Each arm of a folding quadcopter ends in a round eye of 5.4 mm radius, and a spring pressing on that eye must draw the arm onto its stop, open or folded. Measured from the eye's axis, the spring's nose rests 4.9 mm out on the flank of a 110° notch, 4° off the notch's middle, and rides out to 5.4 mm as the arm turns; two posts prop the spring's back 6.2 mm out, 5.8 mm to one side of the nose and 14 mm to the other, in pockets 1.1 mm wide and 6 mm high, whose closed ends lie 1.1 mm beyond these props. The motor tries to turn the arm with 7 N mm, and the hold should be well above that with 0.1 mm lost to hinge play. We need 400,000 a year, for dry use.

Propped at two posts and loaded between them, the spring can be a plain leaf. I take stainless 301 strip, 0.25 mm thick, and use the full 6 mm of height. It is cropped and bent in one multi-slide cycle, which suits 400,000 a year.

Its stiffness is 3EIL/(a²b²) = 13.6 N/mm, with a = 5.8, b = 14 and L = 19.8 mm. Bent 0.6 mm when seated, less 0.1 mm of play, it presses with 6.8 N. On that flank each newton gives about 5 N mm, so the hold is near 35 N mm against 7.

On the rim it bends 0.5 mm more and bears 13.6 N. The stress at the nose is then about 890 MPa, high but within hard-rolled strip.

The nose has a 1.4 mm outer radius between 45° flanks, so it slides out of the notch. Each end reaches 1 mm into its post's pocket and stays free to rock and slide.

The part in OpenSCAD (millimetres):

```openscad
// Detent spring. The leaf as it sits: its back is y = 0, its nose points to +y, and its long leg lies along +x. Free, its legs stand further back

$fn = 96;

LEAF_THICK = 0.25;
LEAF_HIGH = 6;
LEAF_BEND_R = 1.15;
LEAF_ANGLE = 45;
LEAF_FLANK = 0.4;
LEAF_SPANS = [5.8, 14];
LEAF_LAP = 1.0;
LEAF_NOSE_R = LEAF_BEND_R + LEAF_THICK;
LEAF_RISE = (LEAF_BEND_R + LEAF_NOSE_R) * (1 - cos(LEAF_ANGLE)) + LEAF_FLANK * sin(LEAF_ANGLE);

root_r = LEAF_BEND_R + LEAF_THICK / 2;
foot = (LEAF_RISE + root_r * (1 / cos(LEAF_ANGLE) - 1)) / tan(LEAF_ANGLE);
root_x = foot + root_r * tan(LEAF_ANGLE / 2);

function arc(centre, r, from, to) =
    let (steps = ceil(abs(to - from) / 360 * $fn))
    [for (i = [0 : steps]) let (a = from + (to - from) * i / steps) centre + r * [cos(a), sin(a)]];

// One face of the leaf, from left to right, d in front of its middle line
function face(d) = concat(
    [[-LEAF_SPANS[0] - LEAF_LAP, LEAF_THICK / 2 + d]],
    arc([-root_x, LEAF_THICK / 2 + root_r], root_r - d, 270, 270 + LEAF_ANGLE),
    arc([0, LEAF_THICK / 2 + LEAF_RISE - root_r], root_r + d, 90 + LEAF_ANGLE, 90 - LEAF_ANGLE),
    arc([root_x, LEAF_THICK / 2 + root_r], root_r - d, 270 - LEAF_ANGLE, 270),
    [[LEAF_SPANS[1] + LEAF_LAP, LEAF_THICK / 2 + d]]
);

module leaf() {
    front = face(LEAF_THICK / 2);
    back = face(-LEAF_THICK / 2);
    linear_extrude(height = LEAF_HIGH, center = true)
        polygon(concat(back, [for (i = [len(front) - 1 : -1 : 0]) front[i]]));
}

leaf();
```
